- At the tip of each robot flipper, a live axle carries two belt wheels, one each side of the flipper plate. This part holds the axle's bearings and lets the belt be tensioned.
- Datum: the middle of the 8 mm flipper plate, on the tip axle.
- Plate: a slot 36 mm wide, which allows ±2 mm of travel along the flipper. Two slots 6.6 mm wide, 29 mm either side of the axis, let M6 clamping screws travel with the part. An M5 bolt in the plate's plane, on the root side, pushes the part outward.
- Bearings: two of 12 × 28 × 8 mm, at 14 to 22 mm each side.
- Room: inside the wheels, 86 mm in diameter and 23 mm to each side.
- Tools reach in through the wheels' 9 mm holes on a 58 mm circle.
- Load: 565 N across the axle.
- Mud and water; 40 a year.

The wheels hide this part, so both its adjustment and its clamping must work with the belt on.

The body is a 36 mm barrel, 44 mm long, turned from 6061. Below the flange it is 0.08 mm under the slot's width and slides between the slot's sides. A 72 mm flange, 8 mm thick, lies on one face of the plate. Two M6 threads in it, 29 mm either side of the axis, take clamping screws from the plate's other face. That puts them on the 58 mm circle, where a key passes through the wheel.

A radial M5 thread in the barrel's 7 mm wall, level with the plate's middle, holds the tension bolt. The push therefore acts in the plate's plane and does not tip the carrier.

Bearing seats are bored from each end up to a 22 mm land, 28 mm long. The bearings' centres are 36 mm apart, which steadies the axle when only one wheel is loaded.

The part in build123d (millimetres):

```python
"""Tip carrier.

z runs along the tip axle, away from the robot, from the barrel's inboard end; the middle of the flipper plate is at z = 22.
x points along the flipper, away from its root. Stations are distances from the robot's middle plane.
"""

from functools import cache
from typing import NamedTuple
from build123d import *

SIDES = (1, -1)  # right, left
EDGE = 0.5  # lead-in chamfer of turned pieces
SLIP = 0.04  # taken off a spigot or shaft that slides into its bore
PITCHES = {3: 0.5, 4: 0.7, 5: 0.8, 6: 1, 8: 1.25}
DOWN = (0, 0, -1)


class Drilled(NamedTuple):
    """A hole from its mouth: d is the thread's size if tapped; sink is a countersink, seat a counterbore (d, depth)."""
    at: tuple
    along: tuple
    d: float
    depth: float
    tapped: bool = False
    blind: bool = False
    sink: float = 0
    seat: tuple = ()


def tapped(at, along, screw, depth, blind=True):
    return Drilled(at, along, screw, depth, True, blind)


class Turned(NamedTuple):
    """A round piece from the station start on: its outside and its bore as steps (diameter, up to station)."""
    start: float
    outside: list
    bore: list = []
    edge: float = EDGE

    @property
    def length(self):
        return self.outside[-1][1] - self.start

    def line(self, inside=False):
        """(radius, z) along the outside or the bore, with the outer corners chamfered."""
        steps = (self.bore or [(0, self.outside[-1][1])]) if inside else self.outside
        way, z0, points = -1 if inside else 1, 0, []
        for k, (d, to) in enumerate(steps):
            r, z1 = d / 2, to - self.start
            for z, ahead, other in ((z0, 1, k - 1), (z1, -1, k + 1)):
                step = way * (r - steps[other][0] / 2) if 0 <= other < len(steps) else 9
                c = min(self.edge, step / 2, (z1 - z0) / 3) if r and step > 0.3 else 0
                points += [(r - way * c, z), (r, z + ahead * c)][::ahead] if c else [(r, z)]
            z0 = z1
        return points


BELT_W = 70
FLIPPER_IN = 204
FLIPPER_MID = FLIPPER_IN + BELT_W / 2
HUB_BEARING, SHAFT_BEARING, SLIM_BEARING = (45, 68, 12), (25, 37, 7), (20, 32, 7)  # 6909, 6805, 6804
IDLER_BEARING, TIP_BEARING, THRUST_BEARING = (20, 42, 12), (12, 28, 8), (12, 32, 15.9)  # 6004, 6001, 3201
ARM_BEARING, FOOT_BEARING, TOP_BEARING = (15, 24, 5), (15, 28, 7), (8, 22, 7)  # 6802; 71902 and 708, angular contact at 25 degrees
HUB_SEAT, SHAFT_SEAT, SLIM_SEAT, IDLER_SEAT, TIP_SEAT_D, THRUST_SEAT, ARM_SEAT, FOOT_SEAT_D, TOP_SEAT = (  # outer rings are pressed into N7 seats
    b[1] - (0.02 if b[1] > 25 else 0.01) for b in (HUB_BEARING, SHAFT_BEARING, SLIM_BEARING, IDLER_BEARING, TIP_BEARING, THRUST_BEARING, ARM_BEARING, FOOT_BEARING, TOP_BEARING))
FLIPPER_T = 8
FLIPPER_FACE = FLIPPER_MID - FLIPPER_T / 2
TIP_CIRCLE = 58
CARRIER_D = 36
CARRIER_BORE = 22
CARRIER_HALF = 22
CARRIER_FLANGE = 8
CARRIER_SCREW = TIP_CIRCLE / 2  # a key reaches the clamping screws through the tip wheel's holes
CARRIER_IN, CARRIER_OUT = FLIPPER_MID - CARRIER_HALF, FLIPPER_MID + CARRIER_HALF
TIP_CARRIER = Turned(CARRIER_IN, [(CARRIER_D - 2 * SLIP, FLIPPER_FACE + FLIPPER_T), (TIP_CIRCLE + 14, FLIPPER_FACE + FLIPPER_T + CARRIER_FLANGE), (CARRIER_D, CARRIER_OUT)],
                     [(TIP_SEAT_D, CARRIER_IN + TIP_BEARING[2]), (CARRIER_BORE, CARRIER_OUT - TIP_BEARING[2]), (TIP_SEAT_D, CARRIER_OUT)])
CARRIER_HOLES = ([tapped((0, s * CARRIER_SCREW, CARRIER_HALF + FLIPPER_T / 2 + CARRIER_FLANGE), DOWN, 6, CARRIER_FLANGE, blind=False) for s in SIDES]
                 + [tapped((-CARRIER_D / 2, 0, CARRIER_HALF), (1, 0, 0), 5, 9, blind=False)])


def revolved(points):
    """A half section (radius, z) as a sketch to revolve about z."""
    with BuildSketch(Plane.XZ, mode=Mode.PRIVATE) as half:
        with BuildLine():
            Polyline(*points, close=True)
        make_face()
    return half.sketch


def section(piece):
    """The half section of a Turned piece; a solid stretch lies on the axis."""
    outside, bore = piece.line(), piece.line(inside=True)[::-1]
    return revolved(outside + bore)


@cache
def hole_shape(d, depth, is_tapped, blind, sink, seat):
    """What one hole takes away, down from the origin; a blind thread has its tap drill and the drill's point below it."""
    r = d / 2
    mouth = [(sink / 2, 0), (r, r - sink / 2)] if sink else [(seat[0] / 2, 0), (seat[0] / 2, -seat[1]), (r, -seat[1])] if seat else [(r, 0)]
    floor = [(0, -depth)]
    if blind:
        core, deep = ((d - PITCHES[d]) / 2, depth + 3 * PITCHES[d]) if is_tapped else (r, depth)
        floor = [(core, -depth), (core, -deep)][:2 * is_tapped] + [(0, -deep - 0.6 * core)]
    with BuildPart(mode=Mode.PRIVATE) as hole:
        revolve(revolved([(0, 0), *mouth, (r, -depth), *floor]), Axis.Z)
    return hole.part


def drill(holes):
    """Takes these holes out of the part being built."""
    add([Plane(h.at, z_dir=-Vector(h.along)) * hole_shape(*h[2:]) for h in holes], mode=Mode.SUBTRACT)


piece = TIP_CARRIER
holes = CARRIER_HOLES

with BuildPart() as part:
    revolve(section(piece), Axis.Z)
    if holes:
        drill(holes)

result = part.part
```
